- Fixed end for a gas spring that pushes a robot's wire feeder back along its slide.
- Datum: the underside of a 12 mm aluminium shelf, and a vertical plane parallel to the slide in which the spring's M8 stud is clamped by a nut.
- The stud sits 36 mm below the shelf. The spring's line lies 13 mm outside the plane, parallel to the slide.
- Shelf holes: two of 6.6 mm, 20 mm apart along the slide, centred over the stud, 30 mm inside the plane. They take M6 x 20 screws from above; there is no room for a spanner below.
- The feeder comes to 45 mm behind the stud.
- Spring force: 80 to 92 N, always the same way.
- Spatter. 200 a year.

The spring needs a fixed point hanging under a shelf that can only be screwed from above. An angle with a threaded foot gives that: laser-cut from 5 mm S235, folded, tapped M6, tumbled and painted.

The foot is 42 mm long, and its threads are as deep as the plate. The M6 x 20 screws pass the 12 mm shelf and fill them. The leg hangs 50 mm down, with a 9 mm hole for the stud at 36 mm.

The strip is 40 mm wide, so it ends 25 mm short of the feeder. The force runs along that width: 92 N x 36 mm = 3.3 N m on 1,333 mm³ is 2.5 MPa. In the foot the same 3.3 N m act as twist, about 10 MPa. The spring's line lies 15.5 mm from the leg's middle, which twists the leg by 1.4 N m, about 4 MPa. Each screw holds some 200 N sideways by friction, which an M6 does easily.

The model, in CadQuery:

```python
"""Spring bracket, drawn upside down: z = 0 is the shelf's underside, and the leg, which hangs in use, rises to +z.
y = 0 is the plane in which the stud is clamped, and the foot runs inward from it, to -y. The stud is at x = 0."""

import cadquery as cq

CLEAR = {3: 3.4, 4: 4.5, 5: 5.5, 6: 6.6, 8: 9, 10: 11, 12: 13.5, 16: 18}
BALL_STUD = 8
SPRING_DROP = 36
SPRING_SCREWS = [(-10, 30), (10, 30)]
SCREW = 6
foot, leg, t, width = 42, SPRING_DROP + 14, 5, 40


def on_foot(spots):
    return [(x, -y) for x, y in spots]


# Sheet bent to an inner radius of one thickness
piece = (
    cq.Workplane("YZ")
    .moveTo(-foot, 0)
    .lineTo(-2 * t, 0)
    .tangentArcPoint((0, 2 * t), relative=False)
    .lineTo(0, leg)
    .lineTo(-t, leg)
    .lineTo(-t, 2 * t)
    .tangentArcPoint((-2 * t, t), relative=False)
    .lineTo(-foot, t)
    .close()
    .extrude(width / 2, both=True)
)

stud_hole = cq.Workplane("XZ").center(0, SPRING_DROP).circle(CLEAR[BALL_STUD] / 2).extrude(t)
screw_holes = cq.Workplane("XY").pushPoints(on_foot(SPRING_SCREWS)).circle(SCREW / 2).extrude(t)

result = piece.cut(stud_hole).cut(screw_holes)
```
